Seal a connector to the flat, milled top of an encoder cover, so that the cover passes IP67 on a motor exposed to coolant and warm to 100 °C.

The connector has a flange 38.1 mm square and, below it, a barrel of 28.6 mm that drops through a 29.5 mm hole in the cover. Four M3 screws on a 29.4 mm square pull it down; separate sealing washers close their heads. All sizes are centred on the connector's axis. The joint should settle at a gap of 0.8 mm. One per motor, 2,000 motors a year.

Both faces are flat, so a flat gasket will do, cut from nitrile sheet on a steel-rule die. Nitrile resists oil and coolant. A 1 mm sheet in a 0.8 mm gap is squeezed by 20%.

The outline is 39.1 mm square, 0.5 mm past the flange on each side, so a slightly misplaced gasket still fills the joint. The centre hole is 29.2 mm and clears the barrel by 0.3 mm all round. The screw holes are 3.4 mm. Between them and the centre hole 4.5 mm of rubber remains, and about 3 mm toward the edge, so no sealing path is thin.

Nothing in the joint stops the screws, so the 0.8 mm has to be set by their torque.

CAD program (CadQuery, mm):

```python
"""Signal gasket."""

import cadquery as cq

CLEARANCE = {2: 2.2, 2.5: 2.7, 3: 3.4, 4: 4.5, 6: 6.6, 10: 11, 12: 13.5}
gasket_t = 1
SIGNAL = dict(flange=38.1, holes=29.4, screw=3, thread=31.75, bore=26.5, front=19, rear_d=28.6, rear=7, insert=24, pin=1.6, cup=2.4, sunk=7)


def receptacle_gasket(size, t):
    return (
        cq.Workplane("XY")
        .box(size["flange"] + 1, size["flange"] + 1, t, centered=(True, True, False))
        .edges("|Z")
        .fillet(2)
        .faces(">Z")
        .workplane(origin=(0, 0, t))
        .hole(size["rear_d"] + 0.6)
        .rarray(size["holes"], size["holes"], 2, 2)
        .hole(CLEARANCE[size["screw"]])
    )


result = receptacle_gasket(SIGNAL, gasket_t)
```
